- Core of a permanent-magnet rotor, between shaft and magnets; it closes the magnets' flux path.
- Shaft: 28.04 js6, plain, on the datum axis. Torque to pass: 9.55 N m, in both directions.
- Magnets: eight, evenly spaced, 18 wide, 31.5 long, flat backs, 5 thick in the middle. Their crowns must lie at radius 30. They are bonded, then bound with a band that runs straight from crown to crown.
- Speed: up to 5000 rpm.
- Rings 56 across close both ends.
- 8,000 needed a year.

The magnets turn with this piece, so its flux is nearly steady and solid iron will do. The section is constant, which suits pressing and sintering: the flats come from the tool, and only the bore is machined.

Crowns at radius 30 and magnets 5 thick put the eight flats at radius 25, or 50 across. Between the flats stand narrow ribs out to radius 28. They leave 18.2 mm for each 18 mm magnet, so the ribs space the magnets while the adhesive cures, and they stay below the band.

Length is 31.5, as the magnets.

The bore is 28 H7, with a 0.4 lead-in at one end. On the shaft it is 0.0125 to 0.047 mm tight. Even the loosest fit holds about 90 N m at a friction of 0.12, so no key is needed. Between bore and flat lie 11 mm of iron.

CAD program (build123d, mm):

```python
"""Rotor yoke. Eight flats for the magnets, with a rib between each two."""

from build123d import *

EDGE = 0.4  # chamfer of small seats
SHEETS = 90
SHEET_T = 0.35
STACK = SHEETS * SHEET_T
POLES = 8
YOKE_FLATS = 50
YOKE_OD = 56
MAGNET_W = 18
MAGNET_PLAY = 0.1
ROTOR_OD = 60
MAGNET_EDGE = 0.3
ROTOR_SEAT = 28


def half_section(points):
    """A section of (radius, z) points, to revolve about z."""
    with BuildSketch(Plane.XZ) as section:
        with BuildLine():
            Polyline(*points, close=True)
        make_face()
    return section.sketch


def yoke_outline():
    with BuildSketch() as outline:
        Circle(YOKE_OD / 2)
        with PolarLocations(YOKE_FLATS / 2, POLES):
            Rectangle(ROTOR_OD - YOKE_FLATS, MAGNET_W + 2 * MAGNET_PLAY, align=(Align.MIN, Align.CENTER), mode=Mode.SUBTRACT)
        fillet(outline.vertices(), MAGNET_EDGE)
    return outline.sketch


def seat_bore(d, length):
    """A bore from z = 0 up, with its lead-in at the top."""
    return [(d / 2 + EDGE, length), (d / 2, length - EDGE), (d / 2, 0)]


with BuildPart() as yoke:
    extrude(yoke_outline(), amount=STACK)
    revolve(half_section([(0, STACK), *seat_bore(ROTOR_SEAT, STACK), (0, 0)]), Axis.Z, mode=Mode.SUBTRACT)

result = yoke.part
```
